We need the rear bearing carrier of an oil-filled servo motor. Measure from its front face, towards the motor's tail.

It sits without play in a 62 mm housing bore, with 14 mm of length available. It carries the outer ring of a 6001 bearing (12 × 28 × 8 mm), which must slide axially against a wave washer, 23 × 27.6 mm and 1.4 mm high when fitted. The washer pushes with about 40 N.

A spring-applied brake of 1 N m uses the rear face as its friction surface, out to a radius of 20.5 mm. Three M3 screws hold it on a 48 mm circle, at 90, 210 and 330 degrees. The rotor's 8 mm stub passes through to it.

The motor's leads, up to 2.6 mm thick, run along the bore's wall at 270 degrees, and oil must pass too. The carrier has to come out again for repair. Eighty a year.

The part always lies in oil, so it needs no stainless steel. I turn it from C45, which gives the brake a plain steel face to rub on, and oil it against rust until the motor is filled.

The rim is 62.06 mm, a press fit in the 62 mm bore. Rim and bearing seat are turned in one chucking, so the rotor runs true. The seat is 28.02 mm across, for the bearing to slide, and 9.4 mm deep: 8 for the bearing and 1.4 for the washer. Behind it the bore narrows to 20 mm, which leaves a shoulder for the washer and room for the stub.

Three M3 threads take the brake. Two M6 threads on a 50 mm circle take a puller, outside the friction face; without them a pressed disc deep in a tube would be hard to remove. A notch 16 mm wide and 5 mm deep passes leads and oil.

The model, in OpenSCAD:

```openscad
// Rear shield. Its bearing slides against a wave washer, and the brake rubs on its back; the notch passes leads and oil, and two M6 take a puller.

$fn = 192;

STEEL_PRESS = 0.02;
HEAVY_PRESS = 0.06;
REAR_SHIELD_D = 62;
SHIELD_T = 14;
SHIELD_BORE = 20;
PULLER_PCD = 50;
ROTOR_BEARING = [12, 28, 8];
BRAKE_PCD = 48;
BRAKE_ANGLES = [90, 210, 330];
WAVE_WASHER = [23, 27.6, 0.3, 1.4];  // bore, outside, sheet and fitted height; 3.4 high when free
LEAD_NOTCH = [16, 10, 3];
ROTOR_BEARING_SEAT = ROTOR_BEARING[1] + STEEL_PRESS;  // the outer ring slides in
eps = 0.01;

// The point at a distance from one corner towards another.
function towards(corner, other, distance) =
    let (start = [corner[0], corner[1]], run = [other[0], other[1]] - start)
    start + run * distance / norm(run);

// The corners of a closed profile; a third number breaks that corner by so much.
function chamfered(profile) =
    let (n = len(profile))
    [for (i = [0 : n - 1])
        let (corner = profile[i], before = profile[(i + n - 1) % n], after = profile[(i + 1) % n])
        each len(corner) == 3
            ? [towards(corner, before, corner[2]), towards(corner, after, corner[2])]
            : [corner]];

REAR_RIM = REAR_SHIELD_D + HEAVY_PRESS;
FLOATING_DEPTH = ROTOR_BEARING[2] + WAVE_WASHER[3];
REAR_SHIELD = [[ROTOR_BEARING_SEAT / 2, 0, 0.4], [REAR_RIM / 2, 0, 0.4], [REAR_RIM / 2, SHIELD_T, 0.5],
               [SHIELD_BORE / 2, SHIELD_T], [SHIELD_BORE / 2, FLOATING_DEPTH], [ROTOR_BEARING_SEAT / 2, FLOATING_DEPTH]];

module holes(d, pcd, angles) {
    for (angle = angles)
        rotate(angle)
            translate([pcd / 2, 0, -eps])
                cylinder(d = d, h = SHIELD_T + 2 * eps);
}

module lead_notch() {
    translate([0, -REAR_SHIELD_D / 2, -eps])
        linear_extrude(SHIELD_T + 2 * eps)
            offset(r = LEAD_NOTCH[2])
                square([LEAD_NOTCH[0] - 2 * LEAD_NOTCH[2], LEAD_NOTCH[1] - 2 * LEAD_NOTCH[2]], center = true);
}

difference() {
    rotate_extrude()
        polygon(chamfered(REAR_SHIELD));
    holes(3, BRAKE_PCD, BRAKE_ANGLES);
    holes(6, PULLER_PCD, [0, 180]);
    lead_notch();
}
```
